This deck ties the bow of a small underwater vehicle together and carries its electronics bottle and two thrusters. Datum: centreline at the side plates' bow edge; x to port, y aft, in mm.

- Side plates: inner faces at x = ±217; horizontal M6 screws at y = 18 and 162, reaching 23 in, 6 above the deck's underside.
- Arm post below: vertical M6 at y = 10, x = −134, −89 and −35; about 200 N fore and aft.
- Fender post on the front edge: horizontal M6 at x = 39.
- Thruster mounts below: M6 at (±78.9, 65.5) and (±106.7, 81.5); 70 N each, either way.
- Bottle mounts above: M6 from below at (±45, 50) and (±45, 150); 4.3 kg in all.
- Leads with 20 mm plugs pass down near (±175, 45).
- A cable clip with a 5 mm peg enters the front edge at x = 204.
- Sea water; 30 a year.

The deck has to take screws through its face and into its edges, in sea water, at 30 a year. PP sheet routed to outline does that without a mould, doesn't corrode and floats. It is 12 thick, which puts the edge screws at mid-thickness.

PP holds a thread in its edge poorly, so each of the five edge screws meets a steel barrel nut in a 10 mm cross hole, 18 in from the edge. The screw's hole is 28 deep, so a screw reaching 23 in doesn't bottom. The holes in the edges, the clip's among them, are drilled in a jig, since the router works only from above.

The deck spans the full 434 between the plates and ends at y = 180, behind the last side screws. Two openings of 50 × 38 let the plugs through beside the thruster mounts. A third, 50 × 120, lies between the bottle's mounts. The openings' corners have a 10 mm radius, which suits the cutter and avoids sharp notches.

The part in build123d (millimetres):

```python
"""Middle deck. Here y = 0 lies 290 aft of the brief's datum. The deck is drawn with its underside at z = 0;
the heights in the constants count from the side plates' lower edge, 214 below it."""

import math
from build123d import *

PLATE = 12  # black PP sheet
SIDE_X = 217  # inner face of the side plates
BOW_Y = -290
MIDDLE_Z = 214
MIDDLE_END = -110
LEAD_AT, CLIP_PEG = (204, -305), (5, 8)  # the altimeter's lead, clipped to the middle deck
POST_X = 39
THICK_PLATE = 20
ARM_POST_HEAD = (-72, -27, 27)
BARREL_D, BARREL_IN, EDGE_HOLE = 10, 18, 28  # barrel nuts: size, distance from the edge, depth of the bolt's hole
MIDDLE_BOLTS = (-272, -128)
NOSE_BEARING_Z = 99
SADDLE_Z = NOSE_BEARING_Z + 4
FOOT_BOLT = 16
BOW_THRUSTER, BOW_ANGLE = (182, -165, 152), 60  # centre of the port propeller, and its axis's angle to fore and aft
BOTTLE_AT = (0, -190, 298)
BOTTLE_SADDLE_X = 45
BOTTLE_FOOT_BOLT = 50
SLEW_AT = (-62, -365, 222)  # the arm's first joint; the arm post's screws are set out from its x
CLEAR = {2: 2.4, 3: 3.4, 4: 4.5, 5: 5.5, 6: 6.6, 8: 9}
DOWN = (Align.CENTER, Align.CENTER, Align.MAX)


def sin(angle):
    return math.sin(math.radians(angle))


def cos(angle):
    return math.cos(math.radians(angle))


def at(origin, z=(0, 0, 1), x=None):
    """A place by its origin and the way its z axis points."""
    return Plane(origin, x_dir=x, z_dir=z).location


def outline(*corners, plane=Plane.XY):
    """A closed sketch through corners (x, y) or (x, y, radius)."""
    with BuildSketch(plane) as sketch:
        with BuildLine():
            Polyline(*[c[:2] for c in corners], close=True)
        make_face()
        for x, y, radius in (c for c in corners if len(c) == 3):
            fillet(sketch.vertices().sort_by_distance((x, y, 0))[0], radius)
    return sketch.sketch


def drilled(d, depth):
    Cylinder(d / 2, depth, align=DOWN, mode=Mode.SUBTRACT)


def foot_bolts(reach, lean=0):
    """Places of the two bolts in a saddle's foot, one behind the other in the flow."""
    return [Pos(reach, 0, 0) * Rot(0, 90 + lean, 0) * Pos(s * FOOT_BOLT, 0, 0) for s in (-1, 1)]


def feet(place, reach, lean=0):
    return [(place * Pos(0, 0, SADDLE_Z) * bolt).position for bolt in foot_bolts(reach, lean)]


BOW_PLACES = {s: at((s * BOW_THRUSTER[0], *BOW_THRUSTER[1:]), (-s * sin(BOW_ANGLE), -cos(BOW_ANGLE), 0), (0, 0, 1)) for s in (-1, 1)}
BOW_REACH = MIDDLE_Z - BOW_THRUSTER[2]
BOW_FEET = feet(BOW_PLACES[-1], BOW_REACH) + feet(BOW_PLACES[1], BOW_REACH)
BOTTLE_FEET = [(s * BOTTLE_SADDLE_X, BOTTLE_AT[1] + y) for s in (-1, 1) for y in (-BOTTLE_FOOT_BOLT, BOTTLE_FOOT_BOLT)]
ARM_POST_Y = BOW_Y + THICK_PLATE / 2


def barrel_holes(edges, thickness=PLATE):
    """For each (x, y, outward way) on a plate's edge: the bolt's hole, and the cross hole of its barrel nut."""
    with Locations(*[at((x, y, thickness / 2), (*way, 0)) for x, y, way in edges]):
        drilled(CLEAR[6], EDGE_HOLE)
    with Locations(*[(x - way[0] * BARREL_IN, y - way[1] * BARREL_IN, thickness) for x, y, way in edges]):
        drilled(BARREL_D, thickness)


def both_edges(ys):
    return [(s * SIDE_X, y, (s, 0)) for s in (-1, 1) for y in ys]


def through(points, d, thickness=PLATE):
    with Locations(*[(x, y, thickness) for x, y in points]):
        drilled(d, thickness)


def windows(*boxes, radius=20, depth=PLATE):
    """Openings (x0, x1, y0, y1) up from the underside."""
    for x0, x1, y0, y1 in boxes:
        extrude(outline((x0, y0, radius), (x1, y0, radius), (x1, y1, radius), (x0, y1, radius)), depth, dir=(0, 0, 1), mode=Mode.SUBTRACT)


with BuildPart() as deck:
    extrude(outline((-SIDE_X, BOW_Y), (SIDE_X, BOW_Y), (SIDE_X, MIDDLE_END), (-SIDE_X, MIDDLE_END)), PLATE)
    windows((-200, -150, -264, -226), (150, 200, -264, -226), (-25, 25, -255, -135), radius=10)  # the first two are cable ways
    barrel_holes([*both_edges(MIDDLE_BOLTS), (POST_X, BOW_Y, (0, -1))])
    through([(SLEW_AT[0] + x, ARM_POST_Y) for x in ARM_POST_HEAD] + [(p.X, p.Y) for p in BOW_FEET] + BOTTLE_FEET, CLEAR[6])
    with Locations(at((LEAD_AT[0], BOW_Y, PLATE / 2), (0, -1, 0))):
        drilled(CLIP_PEG[0], CLIP_PEG[1] + 2)

result = deck.part
```
